We need the large gear of a hand drill; the crank bolts to it. Datum: its upright axis, heights from where the pinion's axis crosses it.

It meshes from above with a 14-tooth straight bevel pinion at 90°: module 1.6, 20° pressure angle, profile shift +0.15, teeth from 37 to 45.6 mm out. The ratio is 4 and total backlash 0.3 mm.

It turns on a 7.94 mm journal, between a 13 mm collar at height 5.5 and a washer at 22. The crank is a 15.5 × 3 mm strip with its underside at 18.9. An M5 × 12 screw holds it 22.5 mm out, and a slot 6.3 mm wide, open towards the axis, starts 4.5 mm out.

Loads: 6 N m from the crank, and 100 N pressing down at 64.5 mm radius. Greased, dusty, sometimes damp. Yearly need: 20,000.

Four times 14 gives 56 teeth and a wheel 92.6 mm across. In iron that would be heavy for a hand tool, so I die cast it in aluminium A380 with the teeth formed in the die. The gaps taper towards the crossing of the axes and open along the pull. At 6 N m the teeth carry about 146 N, roughly 33 MPa.

The web is 2.6 mm at the rim and thickens to 4 mm at the hub, where the downward push on the crank bends it most. The hub is 16.5 mm long, reamed to 8 mm and faced at both ends, because its length sets the end play.

For the crank, a boss 12 mm across at its top gives the M5 screw 9 mm of thread. One side of the hub is cut down to 18.9 mm, leaving a 6.1 mm key that fills the strip's slot. Screw and key share the torque, so the arm cannot pivot on its screw. Paint covers the rest.

The model, in CadQuery:

```python
"""Wheel."""

import cadquery as cq
from math import acos, asin, atan, cos, hypot, pi, radians, sin, tan

MODULE, WHEEL_TEETH, PINION_TEETH = 1.6, 56, 14
PRESSURE, BACKLASH, SHIFT = radians(20), 0.3, 0.15
WHEEL_ADDENDUM, PINION_ADDENDUM, ROOT_GAP = 0.7 * MODULE, MODULE, 0.25 * MODULE
RATIO = WHEEL_TEETH / PINION_TEETH
CONE_LENGTH = MODULE * hypot(WHEEL_TEETH, PINION_TEETH) / 2
PINION_CONE = atan(1 / RATIO)
WHEEL_CONE = pi / 2 - PINION_CONE
TOE = 37
DRAFT = 2
BORE_D = 8
WHEEL_R, RIM_Z, DISC_R, DISC_STEP, CROWN_Z = 46.3, 16, 40.3, 0.6, 17.6
WEB, HUB_WEB, NECK_R, NECK_Z = 2.4, 4, 6.5, 5.5  # the web thickens toward the hub
HUB_R, HUB_Z = 8.5, 22
ARM_T = 3
ARM_Z = 18.9
ARM_END = 4.5
KEY_W = 6.1
SCREW_X = 22.5
SCREW_D = 5
SCREW_L = 12
SCREW_BOSS_R = 6


def half_tooth(teeth, cone, shift, polar):
    """Half the angle that a spherical involute tooth spans, at the angle polar from its gear's axis."""
    base = asin(sin(cone) * cos(PRESSURE))
    involute = lambda a: acos(min(1, cos(a) / cos(base))) / sin(base) - acos(min(1, tan(base) / tan(a)))
    thickness = MODULE * (pi / 2 + 2 * shift * tan(PRESSURE)) - BACKLASH / 2
    return thickness / (MODULE * teeth) + involute(cone) - involute(polar)


def wheel_casting():
    tip, root = WHEEL_CONE + WHEEL_ADDENDUM / CONE_LENGTH, WHEEL_CONE - (PINION_ADDENDUM + ROOT_GAP) / CONE_LENGTH
    disc_z, outer, boss_z = RIM_Z + DISC_STEP, WHEEL_R - 0.2, ARM_Z + ARM_T - SCREW_L
    points = [(0, NECK_Z), (NECK_R, NECK_Z), (NECK_R + 0.4, CROWN_Z - HUB_WEB), (TOE - 1.5, disc_z - WEB), (TOE, TOE / tan(tip)),
              (outer, outer / tan(tip)), (WHEEL_R, RIM_Z), (DISC_R + DISC_STEP, RIM_Z), (DISC_R, disc_z), (HUB_R + 0.2, CROWN_Z),
              (HUB_R, HUB_Z), (0, HUB_Z)]
    section = (
        cq.Sketch()
        .polygon([*points, points[0]])
        .vertices(cq.selectors.BoxSelector((0.1, RIM_Z - HUB_WEB, -1), (TOE - 0.1, ARM_Z, 1)))
        .fillet(1.2)
        .reset()
    )
    wheel = cq.Workplane("XZ").placeSketch(section).revolve(360, (0, 0, 0), (0, 1, 0))

    polars = [root, tip + 0.01]
    turns = [pi / WHEEL_TEETH - half_tooth(WHEEL_TEETH, WHEEL_CONE, -SHIFT, p) for p in polars]
    ends = []
    for x in (TOE - 2, WHEEL_R + 1):
        right = [(x, x * tan(t), x / tan(p) / cos(t)) for p, t in zip(polars, turns)]
        left = [(x, -y, z) for x, y, z in right]
        ends.append(cq.Wire.makePolygon([cq.Vector(*p) for p in right[::-1] + left], close=True))
    gap = cq.Solid.makeLoft(ends, True)
    gaps = (
        cq.Workplane("XY")
        .polarArray(0, 180 / WHEEL_TEETH, 360, WHEEL_TEETH)
        .eachpoint(lambda loc: gap.moved(loc))
    )
    wheel = wheel.cut(gaps)

    # screw boss, above and below the web
    upper = cq.Solid.makeCone(SCREW_BOSS_R + 0.8, SCREW_BOSS_R, ARM_Z - disc_z, cq.Vector(-SCREW_X, 0, disc_z))
    lower = cq.Solid.makeCone(SCREW_D, SCREW_D + 0.2, disc_z - boss_z, cq.Vector(-SCREW_X, 0, boss_z))
    wheel = (
        wheel.union(cq.Workplane(obj=upper))
        .union(cq.Workplane(obj=lower))
        .edges(cq.selectors.BoxSelector((-SCREW_X - 1, -1, RIM_Z), (-SCREW_X + 1, 1, CROWN_Z)))
        .fillet(0.8)
    )

    # seat for the arm's fork, with a key left standing in it
    depth = HUB_Z - ARM_Z
    flare = 2 * depth * tan(radians(DRAFT))
    width = (3 * HUB_R - KEY_W) / 2
    seat = (
        cq.Workplane("XY", origin=(0.4 - ARM_END - HUB_R / 2, (KEY_W + width) / 2, ARM_Z))
        .rect(HUB_R, width)
        .workplane(offset=depth)
        .rect(HUB_R + flare, width + flare)
        .loft(ruled=True)
    )
    return wheel.cut(seat).cut(seat.mirror("XZ"))


result = (
    wheel_casting()
    .faces("<Z")
    .workplane(origin=(0, 0, NECK_Z))
    .cskHole(BORE_D, BORE_D + 1, 90)
    .faces(">Z")
    .workplane(origin=(-SCREW_X, 0, HUB_Z))
    .hole(SCREW_D)
)
```
